A fan-cooled motor needs a rear end that closes its shell, guides the shaft, and holds the start switch inside and the fan cover outside.
- Z runs rearward from the shell's end; 90° is the top.
- Shell seat: 159.3 mm across, 6 mm deep, coaxial with the bearing.
- Bearing: 40 mm across, Z 11 to 23, free to slide, 66 N sideways. Behind it a wave washer, 2 mm high as fitted, pushes with 80 N.
- The 17 mm shaft passes out to a fan that starts at Z 35.
- Four M5 through bolts, 73 mm off the axis at 25°, 115°, 205° and 295°; heads 3.5 mm high, behind the shield.
- Switch board: two M4 screws 50.9 mm off the axis, at 45.5° and 84.5°. Its seat at Z 11.5 sets the contact pressure.
- Fan cover: thin steel, 172.2 mm inside, from Z 4 rearward; M4 radial screws at Z 10.5, at the top and 123.5° to each side. Air leaves forward inside it through at least 1,500 mm².
- Dust, splashes, knocks; 20,000 a year.

Three things must agree here: the bearing's axis, the switch's height and the air path. I die cast the shield in A380 with 3.5 mm walls, then turn the bearing seat, the spigot and the faces of the switch bosses in one chucking. That keeps the rotor central and the switch seat at Z 11.5.

The bearing bore runs on to Z 25, which leaves the wave washer its 2 mm. The bearing slides in it, so the shaft can grow with heat.

The rim is 165 mm across. Inside the 172.2 mm cover that leaves a ring of π × (86.1² − 82.5²) = 1,900 mm², and the lugs, which widen toward their roots, take about 400 of it. That leaves the 1,500 mm² the air needs; the rim's taper adds a little more. Three 13 mm wide lugs carry the cover's screws and are turned to leave it 0.19 mm. Sixteen narrow ones stand 0.7 mm clear of it; a knocked cover meets them before it closes the air path.

Under each bolt head the metal is 12 mm deep, to carry the clamping force.

CAD program (CadQuery, mm):

```python
"""Rear shield. Z = 0 lies on the shell's end."""

from math import radians, tan
import cadquery as cq

M4 = (4, 0.7, 3.3)
BOSS_TAP = (M4, 9, 10.5)
SHELL_R, SHELL_T, SHELL_Z, SHELL_L = 81.5, 2, 25, 161
SHELL_BORE_R, REAR_Z = SHELL_R - SHELL_T, SHELL_Z + SHELL_L
REGISTER_R = SHELL_BORE_R + 0.15
REAR_R = 82.5
REAR_L = 28.5
WALL = 3.5
SPIGOT_R = REGISTER_R - 0.04
SPIGOT_L = 5
MOUTH_R = 77.2
HUB_R, SHAFT_HOLE_R, LEAD_IN = 24, 9, 0.7
BOLT_R = 73
BOLT_ANGLE = 25
BOLT_HOLE = 5.5
BOLT_SEAT = 12
LUG_R, LUG_W, LUG_NOSE, LUG_L, PAD_W = 85.4, 4.5, 3.5, 20, 13
LUG_ANGLES, PAD_ANGLE = (15, 34, 50, 69, 88, 107, 142, 162), 123.5  # from the top pad, mirrored to the far side
BEARING_R = 20
REAR_BEARING_Z = 197
REAR_HUB = REAR_BEARING_Z - REAR_Z
BORE_R = BEARING_R + 0.006
COWL_R = 87
COWL_T = 0.91
COWL_SCREW_Z = 196.5
COWL_SCREW_ANGLES = (90, 90 + PAD_ANGLE, 90 - PAD_ANGLE)
PAD_R = COWL_R - COWL_T - 0.19  # room for the paint and for the scatter of the drawn cup
SWITCH_Z, SWITCH_ANGLE, BOARD_T, BOARD_SCREWS = 194.5, 65, 3, ((48, -17), (48, 17))


def outline(*corners):
    """A face through corners (x, y); a third number rounds that corner."""
    points = [c[:2] for c in corners]
    face = cq.Sketch().polygon(points + points[:1])
    for x, y, radius in (c for c in corners if len(c) == 3):
        face = face.reset().vertices(cq.selectors.NearestToPointSelector((x, y, 0))).fillet(radius)
    return face.reset()


def turned(*corners):
    """Revolves corners (radius, z) about Z."""
    return cq.Workplane("XZ").placeSketch(outline(*corners)).revolve(360, (0, 0, 0), (0, 1, 0))


def post(radius, height, draft=2):
    """A drafted boss that rises from its place, where it has that radius."""
    return cq.Solid.makeCone(radius, radius + height * tan(radians(draft)), height)


def tapped(thread, depth, drilled):
    """A blind tapped hole that rises from its place."""
    major, _, drill = thread
    return turned((0, 0), (major / 2, 0), (major / 2, depth), (drill / 2, depth),
                  (drill / 2, drilled), (0, drilled + 0.3 * drill)).val()


def lug(width, top):
    """A rib on the rear shield's rim, with a sloping nose."""
    root = MOUTH_R + 2
    rows = [(0.3, width - 1, REAR_R - 1), (LUG_NOSE, width, top), (LUG_L, width - 1, top - 0.4)]
    wires = [
        cq.Wire.makePolygon(
            [
                cq.Vector(root, -w / 2 - (r - root) / 3, z),
                cq.Vector(r, -w / 2, z),
                cq.Vector(r, w / 2, z),
                cq.Vector(root, w / 2 + (r - root) / 3, z),
            ],
            close=True,
        )
        for z, w, r in rows
    ]
    return cq.Workplane(obj=cq.Solid.makeLoft(wires, True))


floor = REAR_L - WALL
shield = turned(
    (SHAFT_HOLE_R, REAR_L), (REAR_R - 1.5, REAR_L, 3), (REAR_R, LUG_NOSE), (REAR_R - 0.2, 0), (SPIGOT_R, 0),
    (SPIGOT_R, 0.5 - SPIGOT_L), (SPIGOT_R - 0.5, -SPIGOT_L), (MOUTH_R, -SPIGOT_L), (MOUTH_R - 0.9, floor, 1),
    (HUB_R + 0.7, floor, 1.5), (HUB_R, REAR_HUB), (BORE_R + LEAD_IN, REAR_HUB), (BORE_R, REAR_HUB + 2 * LEAD_IN),
    (BORE_R, floor), (SHAFT_HOLE_R, floor),
)

for a in LUG_ANGLES:
    for side in (1, -1):
        shield = shield.union(lug(LUG_W, LUG_R).rotate((0, 0, 0), (0, 0, 1), 90 + side * a))
for a in COWL_SCREW_ANGLES:
    shield = shield.union(lug(PAD_W, PAD_R + 0.7).rotate((0, 0, 0), (0, 0, 1), a))

# faced with the spigot, which sets the switch's follow
switch_bosses = (
    cq.Workplane("XY", origin=(0, 0, SWITCH_Z + BOARD_T - REAR_Z))
    .transformed(rotate=(0, 0, SWITCH_ANGLE))
    .pushPoints(BOARD_SCREWS)
)
boss = post(4.5, REAR_Z + floor - SWITCH_Z - BOARD_T)
tap = tapped(*BOSS_TAP)
shield = shield.union(switch_bosses.eachpoint(lambda loc: boss.moved(loc), True))
shield = shield.cut(switch_bosses.eachpoint(lambda loc: tap.moved(loc), True))

# solid under the bolt heads
bolts = cq.Workplane("XY", origin=(0, 0, REAR_L - BOLT_SEAT)).polarArray(BOLT_R, BOLT_ANGLE, 360, 4)
bolt_post = post(5.5, BOLT_SEAT - WALL)
shield = shield.union(bolts.eachpoint(lambda loc: bolt_post.moved(loc), True))

shield = shield.intersect(cq.Workplane("XY").circle(PAD_R).extrude(1.5 * REAR_L, both=True))
shield = shield.cut(bolts.circle(BOLT_HOLE / 2).extrude(BOLT_SEAT))
for a in COWL_SCREW_ANGLES:
    screw_hole = (
        cq.Workplane("YZ", origin=(PAD_R, 0, COWL_SCREW_Z - REAR_Z))
        .circle(M4[0] / 2)
        .extrude(-12)
        .rotate((0, 0, 0), (0, 0, 1), a)
    )
    shield = shield.cut(screw_hole)

result = shield
```
